A potentiometer reads the output angle of a servo, and this small part joins its shaft to the output, which swings 95 degrees each way. The output has a blind socket, 4.2 mm in diameter with a flat that leaves 3.7 mm across, 3.0 mm deep. The sensor's 2.5 mm shaft has a flat that leaves 2.0 mm across and reaches 2.8 mm in from the socket's mouth, with both flats on the same side. There must be no play between them and only one way to fit them, yet the output has to lift off the sensor by hand when gears are changed; plan for 5,000 a year.

The torque is only the sensor's friction, so what counts is zero play and an easy slide. Acetal does both and moulds in one shot.

Outside, a round with one flat is 0.04 mm larger than the socket and stays pressed in it. Inside, the bore has a matching flat and is 0.1 mm larger than the sensor's shaft. Three small ribs, two on the flat and one opposite, take up that play: each is moulded to stand 0.02 mm into the shaft's outline. The press into the socket closes the bore by about 0.04 mm in diameter, so each rib ends up about 0.04 mm in, and crushes as it slides on. That flattens it to a strip about 0.24 mm wide and 2 mm long. Three strips make 1.44 mm²; at acetal's yield of about 70 MPa and a friction of 0.2, I estimate 20 N for that, to be tested.

With the two flats on the same side, the wall is 0.82 mm nearly all round, which suits moulding, and the angle can't be set wrong. The part is 2.8 mm long in the 3.0 mm socket. A tapered mouth, about 0.4 mm deep, finds the shaft when the output is lowered blind.

CAD program (FreeCAD, mm):

```python
"""Sensor coupling. One flat outside and one inside key the potentiometer to the output in one way only. It is pressed into the gear on the bench;
three crush ribs take up the play on the potentiometer's shaft, and slide on with about 20 N"""

import math

import FreeCAD as App
import Part
from FreeCAD import Vector

SEAT_BEVEL = 0.3
SOCKET_D = 4.2
SOCKET_FLAT = 3.7
COUPLING_H = 2.8
COUPLING_PRESS = 0.04
COUPLING_PLAY, RIB_R, RIB_BITE, RIB_Y = 0.1, 0.2, 0.02, 0.6
POT_SHAFT_D = 2.5
POT_FLAT = 2


def flatted_outline(d, across, oversize=0.0, z=0.0):
    """A round with one flat, towards +x."""
    r = (d + oversize) / 2
    x = across - (d - oversize) / 2
    y = math.sqrt(r**2 - x**2)
    top, bottom = Vector(x, y, z), Vector(x, -y, z)
    arc = Part.Arc(top, Vector(-r, 0, z), bottom)
    flat = Part.LineSegment(bottom, top)
    return Part.Wire([arc.toShape(), flat.toShape()])


flat_x, stand_off = POT_FLAT - POT_SHAFT_D / 2, RIB_R - RIB_BITE
up = Vector(0, 0, COUPLING_H)

coupling = Part.Face(flatted_outline(SOCKET_D, SOCKET_FLAT, COUPLING_PRESS)).extrude(up)
top_edges = [e for e in coupling.Edges if e.CenterOfMass.z > COUPLING_H - 0.01]
coupling = coupling.makeChamfer(SEAT_BEVEL, top_edges)

bore = Part.Face(flatted_outline(POT_SHAFT_D, POT_FLAT, COUPLING_PLAY)).extrude(up)
ribs = [Part.makeCylinder(RIB_R, COUPLING_H, Vector(flat_x + stand_off, y, 0)) for y in (RIB_Y, -RIB_Y)]
back_rib = Part.makeCylinder(RIB_R, COUPLING_H, Vector(POT_SHAFT_D / 2 + stand_off, 0, 0))
ribs.append(back_rib.rotated(Vector(0, 0, 0), Vector(0, 0, 1), 180))
for rib in ribs:
    bore = bore.cut(rib)
coupling = coupling.cut(bore)

# lead-in
lead_in = Part.makeLoft(
    [
        flatted_outline(POT_SHAFT_D, POT_FLAT, 2 * SEAT_BEVEL),
        flatted_outline(POT_SHAFT_D, POT_FLAT, -COUPLING_PLAY, 2 * SEAT_BEVEL),
    ],
    True,
    True,
)
coupling = coupling.cut(lead_in)

result = coupling
Part.show(result)
```
